- Rain cover for the front of a patrol robot. Datum: floor, midway between the axles; −y is forward.
- Rails: M5 nuts at height 388, y = −243, −119, −60 and 39, on faces 269.6 out that lean in 3°.
- Inside: ribs 384 wide, up to 454 high.
- A lidar housing of 128 rises at y = −307, up to 649. A pedestal of 146 stands at y = 135, with a ring of 178 from 612 up; the cover must come off with both in place.
- A rear cover begins at y = 228. A turret and a hatch screw on.
- M22 fittings: six sensors at height 387, four forward at x = ±62 and ±184 and one on each front corner; one fitting on each flank at y = 170, about 486 up; a stop button at (−140, −210), 480 up.
- The head sweeps down to 680; when it is level, its underside is at 783.
- Zone 1, IIB: bare insulating surface at most 0.01 m². The rails are earthed.
- 60 a year.

At 60 a year a large, thin cover suits vacuum forming: one single-sided tool and 6 mm ABS sheet. Over the tool this stretches from 0.38 to about 0.76 m², so it thins to the 3 mm drawn on average, and to less in the corners. The flanks lean in 3° to leave it, and outer edges are rounded 6 mm.

The removal path sets the openings. A hole of 134 mm clears the lidar housing by 3 all round. Round the pedestal a slot 182 wide runs out through the rear edge, so the cover lifts over the lidar and slides forward off the pedestal. The hatch closes the slot.

Turret and hatch come off first, and the head must be levelled. The lowest edge that has to pass over the lidar lies at 478, so the lift is at least 649 − 478 = 171. That brings the roof from 604 to 775, only 8 under the level head; a head tilted down to 680 would be struck.

A brim 548 wide reaches the rails and gives the sensors upright faces. Above it the body narrows, and its front slopes at 26°. A notch in the left shoulder, seen from in front, makes a level seat for the stop button. Fittings pass 22.5 mm holes; eight holes of 6.1 take bonded threads for turret, hatch and flanks.

The surface is far over the static limit. So conductive primer covers both sides and all edges, and lies bare on the rails, under antistatic paint.

The model, in build123d:

```python
"""Front shell. A cover only: rain that passes it runs off the lid of the robot's hull, beneath. It lifts over the lidar and slides forward off the pedestal, with the head in place and level."""

import functools
from math import cos, radians, tan
from build123d import *

CLEAR = {3: 3.4, 4: 4.5, 5: 5.5, 6: 6.6, 8: 9, 10: 11, 12: 13.5}  # ISO 273 medium
SHELL_T, SHELL_ROUND, SHELL_COVE, CHAMFER_LEAN = 3, 6, 3, 30
DRAFT = 3  # the flanks lean in to leave the forming tool
BRIM_Z, BRIM_TOP, BRIM_HALF, BRIM_FRONT, BRIM_FRONT_HALF, BRIM_CORNER, BRIM_REAR = 362, 410, 274, -475, 250, 115, 455
NOSE_HALF, NOSE_TOP = 141, 432
BEAD_X, BEAD_L, BEAD_R, BEAD_H = 204, 830, 10, 1.2  # on the brim, along the foot of each flank
BODY_HALF, GLACIS_Y, BONNET_Y, BONNET_TOP, BONNET_SHOULDER = 195, -435, -165, 540, 490
NOTCH_X, NOTCH_Y, NOTCH_Z = -90, -135, 480
HOUSE_FRONT, HOUSE_REAR, HOUSE_SHOULDER, HOUSE_TOP = 10, 432, 554, 604
SEAM_Y = 227
PEDESTAL_OPENING = 182
LIDAR_OPENING = 134
SENSOR_X, SENSOR_Z, PANEL_HOLE = (-184, -62, 62, 184), 387, 22
SHELL_SCREWS = (-243, -119, -60, 39, 255, 315)
SHELL_SCREW_Z = 388
STOP_AT = (-140, -210)
FLANK_Y = 170
MICROPHONE_Z = 488
BEACON_Z = 484
FLANK_SCREW = (85, 430)
HATCH_SCREW_X = 101
INSERT_D = 6
TURRET_Y = -307
TURRET_SCREW = (74, -209)
PAN_Y = 135
X, Y, Z = Vector(1, 0, 0), Vector(0, 1, 0), Vector(0, 0, 1)
ON_FLOOR = (Align.CENTER, Align.CENTER, Align.MIN)
HANGING = (Align.CENTER, Align.CENTER, Align.MAX)


def at(origin, z=Z, x=None):
    """A place whose own z, and x, point these ways."""
    z = Vector(z)
    return Location(Plane(origin, x_dir=x or (Y if abs(z.normalized().X) > 0.9 else X), z_dir=z))


@functools.cache
def drilled(d, depth, counterbore=0, sunk=0):
    """Cutter of a plain hole, downward from the origin, with a counterbore of that diameter, sunk so deep."""
    with BuildPart() as part:
        with Locations((0, 0, 1)):
            Cylinder(d / 2, depth + 1, align=HANGING)
            if counterbore:
                Cylinder(counterbore / 2, sunk + 1, align=HANGING)
    return part.part


def cut(cutter, places, z=0, down=True):
    """Takes the cutter from the piece being built, at places on the plane z (from above, or from below) or at full locations."""
    with Locations(*[p if isinstance(p, Location) else at((*p, z), Z if down else -Z) for p in places]):
        add(cutter, mode=Mode.SUBTRACT)


SLOPE = tan(radians(DRAFT))
GLACIS = Plane((0, GLACIS_Y, BRIM_TOP), x_dir=X, z_dir=(0, BRIM_TOP - BONNET_TOP, BONNET_Y - GLACIS_Y))
HOUSE_BROW = Plane((0, HOUSE_FRONT, HOUSE_SHOULDER), x_dir=X, z_dir=(0, -1, tan(radians(CHAMFER_LEAN))))
BROW_LONG = (HOUSE_TOP - HOUSE_SHOULDER) / cos(radians(CHAMFER_LEAN))


def facet(point, way, lean=DRAFT):
    """A wall through the point that faces that way in plan and leans inward; its y points up."""
    way = Vector(way).normalized()
    return Plane(point, x_dir=Z.cross(way), z_dir=way + Z * tan(radians(lean)))


def on_flank(side, y, z):
    return Location(facet((side * (BODY_HALF - (z - BRIM_TOP) * SLOPE), y, z), X * side))


def on_brim(point, way, z):
    """The place at height z above a point of the brim's lower edge."""
    return Location(facet(Vector(*point, z) - Vector(way).normalized() * (z - BRIM_Z) * SLOPE, way))


def on_glacis(x, y):
    return at((x, y, BRIM_TOP + (y - GLACIS_Y) * (BONNET_TOP - BRIM_TOP) / (BONNET_Y - GLACIS_Y)), GLACIS.z_dir)


def corner_way(side, end=-1):
    return side * BRIM_CORNER, end * (BRIM_HALF - BRIM_FRONT_HALF)


SENSOR_PLACES = [on_brim((x, BRIM_FRONT), -Y, SENSOR_Z) for x in SENSOR_X] + [on_brim((s * (BRIM_HALF + BRIM_FRONT_HALF) / 2, BRIM_FRONT + BRIM_CORNER / 2), corner_way(s), SENSOR_Z) for s in (-1, 1)]
SHELL_SCREW_PLACES = [on_brim((s * BRIM_HALF, y), X * s, SHELL_SCREW_Z) for s in (-1, 1) for y in SHELL_SCREWS]
HATCH_PLACES = [Location(HOUSE_BROW) * Pos(s * HATCH_SCREW_X, BROW_LONG / 2) for s in (-1, 1)] + [Pos(s * HATCH_SCREW_X, SEAM_Y - 15, HOUSE_TOP) for s in (-1, 1)]
TURRET_PLACES = [on_glacis(s * TURRET_SCREW[0], TURRET_SCREW[1]) for s in (-1, 1)]
FLANK_PLACES = [on_flank(s, *FLANK_SCREW) for s in (-1, 1)]
FRONT_INSERTS = HATCH_PLACES + TURRET_PLACES + FLANK_PLACES
MICROPHONE_PLACE, BEACON_PLACE, STOP_PLACE = on_flank(1, FLANK_Y, MICROPHONE_Z), on_flank(-1, FLANK_Y, BEACON_Z), Pos(*STOP_AT, NOTCH_Z)


def faceted(planes, inset):
    """A block cut back to the planes, less inset."""
    with BuildPart() as part:
        with Locations((0, 0, BRIM_Z - 22)):
            Box(800, 1200, 320, align=ON_FLOOR)
        for plane in planes:
            split(bisect_by=plane.offset(-inset), keep=Keep.BOTTOM)
    return part.part


def creases(solid, hollow):
    """The sharp edges above the base, the hollow or the raised ones."""
    beside, found = {}, []
    for face in solid.faces():
        for edge in face.edges():
            beside.setdefault(edge, []).append(face)
    for edge, faces in beside.items():
        if len(faces) == 2 and (edge @ 0.5).Z > BRIM_Z - 20:
            a, b = (face.normal_at(edge @ 0.5) for face in faces)
            if a.dot(b) < 0.9999 and solid.is_inside(edge @ 0.5 + (a - b).normalized() * 0.2) == hollow:
                found.append(edge)
    return found


@functools.cache
def shell_form(inset):
    """The shell as one solid: brim with its beads, nose, bonnet with the stop button's notch, and rear house."""
    top, sides = Plane.XY.offset, (-1, 1)
    flanks = [Plane(on_flank(s, 0, BRIM_TOP)) for s in sides]
    shoulders = lambda z: [facet(on_flank(s, 0, z).position, X * s, CHAMFER_LEAN) for s in sides]
    front, bonnet_end = facet((0, BRIM_FRONT, BRIM_Z), -Y), facet((0, PAN_Y, BRIM_TOP), Y)
    bonnet = [*flanks, GLACIS, facet((0, GLACIS_Y - 20, BRIM_Z), -Y), bonnet_end]
    house_ends = [((0, HOUSE_FRONT, HOUSE_SHOULDER), -Y), ((0, HOUSE_REAR, HOUSE_SHOULDER), Y)]
    blocks = [
        [top(BRIM_TOP), front, facet((0, BRIM_REAR, BRIM_Z), Y), *(facet((s * BRIM_HALF, 0, BRIM_Z), X * s) for s in sides), 
         *(facet((s * BRIM_FRONT_HALF, y, BRIM_Z), corner_way(s, end)) for s in sides for end, y in zip(sides, (BRIM_FRONT, BRIM_REAR)))],
        [top(NOSE_TOP), front, facet((0, TURRET_Y, BRIM_TOP), Y), *(facet((s * NOSE_HALF, 0, BRIM_TOP), X * s) for s in sides)],
        [top(NOTCH_Z), *bonnet],
        [top(BONNET_TOP), *bonnet, *shoulders(BONNET_SHOULDER), facet((NOTCH_X, 0, NOTCH_Z), -X)],
        [top(BONNET_TOP), *flanks, *shoulders(BONNET_SHOULDER), facet((0, NOTCH_Y, NOTCH_Z), -Y), bonnet_end],
        [top(HOUSE_TOP), *flanks, *shoulders(HOUSE_SHOULDER), *(facet(*end, lean) for end in house_ends for lean in (DRAFT, CHAMFER_LEAN))],
    ]
    with BuildPart() as part:
        for planes in blocks:
            add(faceted(planes, inset))
        fillet(creases(part.solid(), True), SHELL_COVE + inset)
        fillet(creases(part.solid(), False), SHELL_ROUND - inset)
        for side in sides:
            middle = Vector(side * BEAD_X, 0, BRIM_TOP + BEAD_H - BEAD_R)
            with BuildSketch(Plane(middle)):
                SlotCenterToCenter(BEAD_L, 2 * (BEAD_R - inset), rotation=90)
                split(bisect_by=Plane.YZ)
            revolve(axis=Axis(middle, Y))
    return part.part


@functools.cache
def shell_skin():
    with BuildPart() as part:
        add(shell_form(0))
        add(shell_form(SHELL_T), mode=Mode.SUBTRACT)
        split(bisect_by=Plane.XY.offset(BRIM_Z))
        cut(drilled(CLEAR[5], SHELL_T + 1), SHELL_SCREW_PLACES)
    return part.part


with BuildPart() as part:
    add(shell_skin())
    split(bisect_by=Plane((0, SEAM_Y, 0), z_dir=-Y))
    with BuildSketch(Plane.XY.offset(HOUSE_TOP + 1)):
        with Locations((0, PAN_Y + 60)):
            SlotCenterToCenter(120, PEDESTAL_OPENING, rotation=90)
    extrude(amount=-10, mode=Mode.SUBTRACT)
    cut(drilled(LIDAR_OPENING, BONNET_TOP - BRIM_TOP), [(0, TURRET_Y)], BONNET_TOP)
    cut(drilled(PANEL_HOLE + 0.5, SHELL_T + 1), [*SENSOR_PLACES, MICROPHONE_PLACE, BEACON_PLACE, STOP_PLACE])
    cut(drilled(INSERT_D + 0.1, SHELL_T + 1), FRONT_INSERTS)

result = part.part
```
